- Carries current, up to 3 A, from a clip-in battery's terminal to a soldered lead.
- Datum: x 0 at the middle of the battery chamber, z 0 at the seat under its floor, z toward the battery.
- Seat: a channel 10.2 mm wide from x -27.8 to -20, with a 2.9 mm screw from below at x -23.8, its head 5.5 mm across.
- The floor has a window from x -20 to 11.5, 11 mm wide.
- Terminal: 5 mm across, at x 7; its face rests at z 7 and is pushed 0.5 mm lower on fitting.
- The lead comes down outside the chamber wall, beyond x -29.
- Press on the terminal with at least 3 N, for years of swaps, in damp air.
- 40,000 a year.

It must be spring, conductor and solder tag at once, which points to phosphor bronze, stamped from 0.4 mm strip and plated.

The strip is 10 mm wide, which fits the channel with 0.2 mm to spare, so one screw through a 3.2 mm hole can't let it turn. From x -20 the leaf slopes up through the window to a crown under the terminal, then a 3 mm lip turns down so that the terminal can't catch its edge.

The shape is drawn as the battery holds it. Bent about 9° steeper when free, the 28 mm leaf is pushed down 4.4 mm. That pulls the strip away from its seat, so it bends from the edge of the screw's head, 29 mm from the crown: 3 x 110,000 x 0.053 x 4.4 / 29³ = 3.2 N. This is only 0.2 N over the need, and it holds only while the screw clamps the strip tight. At the head's edge that is 93 / 0.27, about 345 MPa, and about 385 MPa with the terminal 0.5 mm lower, which needs spring temper.

A bend 1° short, which is common in stamping, leaves 3.9 mm and 2.8 N, and misses the need. So the free leaf must be bent 11° steeper, not 9°: 5.4 mm gives 3.9 N, and still 3.5 N with the bend 1° short. The stress rises to about 415 MPa, and about 455 MPa with the terminal lower, which spring temper still bears.

The other end narrows to 2.8 mm and turns up 5 mm outside the wall. The narrow neck keeps solder heat in the tag.

The part in build123d (millimetres):

```python
"""Battery contact."""

import math
from build123d import *

PANEL_WALL = 1.8
COVER_TOP = 0.5
COVER_T = 2
CASE_WALL = 1.3
CELL_L = 70
HOLDER_FOOT = 4.5
COVER_BOSS = 2.2
PACK_BOARD_T = 1.2
CASE_TOP = COVER_TOP - COVER_T
CELL_TOP = CASE_TOP - COVER_BOSS - HOLDER_FOOT
PACK_BOARD_W = CELL_TOP - CELL_L - HOLDER_FOOT - PACK_BOARD_T  # its underside
CASE_FLOOR = PACK_BOARD_W - 1.8
CASE_BOTTOM = CASE_FLOOR - CASE_WALL
TERMINALS = [(7, 8), (7, -8)]
TERMINAL_H = 3.5
CHAMBER_FLOOR = CASE_BOTTOM - 3.8
CHAMBER_BOTTOM = CHAMBER_FLOOR - PANEL_WALL
BOARD_HOLE = 3.2
CONTACT_T, CONTACT_WIDE, CONTACT_TAG_WIDE, CONTACT_R = 0.4, 10, 2.8, 0.8
CONTACT_TAG_X, CONTACT_NECK_X, CONTACT_SCREW_X, CONTACT_ROOT_X = -30.5, -27.8, -23.8, -20
CONTACT_TAG, CONTACT_LIP, CONTACT_TURN, CONTACT_CROWN = 5, 3, 50, 0.1
CONTACT_SEAT = 1.8
CONTACT_W = CHAMBER_BOTTOM - CONTACT_SEAT


def contact_path():
    """Corners of the leaf's middle line, from the tag for its lead to its lip; x = 0 is the chamber's middle and z = 0 the seat."""
    t, x = CONTACT_T / 2, TERMINALS[0][0]
    z = PACK_BOARD_W - TERMINAL_H - CONTACT_W - t + CONTACT_CROWN
    fall = math.atan2(z + t, x - CONTACT_ROOT_X) - math.radians(CONTACT_TURN)
    return [(CONTACT_TAG_X, CONTACT_TAG), (CONTACT_TAG_X, -t), (CONTACT_ROOT_X, -t), (x, z), (x + CONTACT_LIP * math.cos(fall), z + CONTACT_LIP * math.sin(fall))]


def bent_strip(path, thick, radius, wide):
    """A strip along a path in the XZ plane, with round bends."""
    with BuildPart() as strip:
        with BuildLine(Plane.XZ) as line:
            FilletPolyline(path, radius=radius + thick / 2)
        with BuildSketch(Plane(line.wire() @ 0, x_dir=(0, 1, 0), z_dir=line.wire() % 0)):
            Rectangle(wide, thick)
        sweep(path=line.wire())
    return strip.part


strip = bent_strip(contact_path(), CONTACT_T, CONTACT_R, CONTACT_WIDE)
with BuildPart() as contact:
    add(strip)
    with Locations(*((CONTACT_TAG_X, side * (CONTACT_WIDE + CONTACT_TAG_WIDE) / 2, 0) for side in (-1, 1))):
        Box(2 * (CONTACT_NECK_X - CONTACT_TAG_X), CONTACT_WIDE, 4 * CONTACT_TAG, mode=Mode.SUBTRACT)
    with Locations((CONTACT_SCREW_X, 0, 0)):
        Hole(BOARD_HOLE / 2, CONTACT_T)

result = contact.part
```
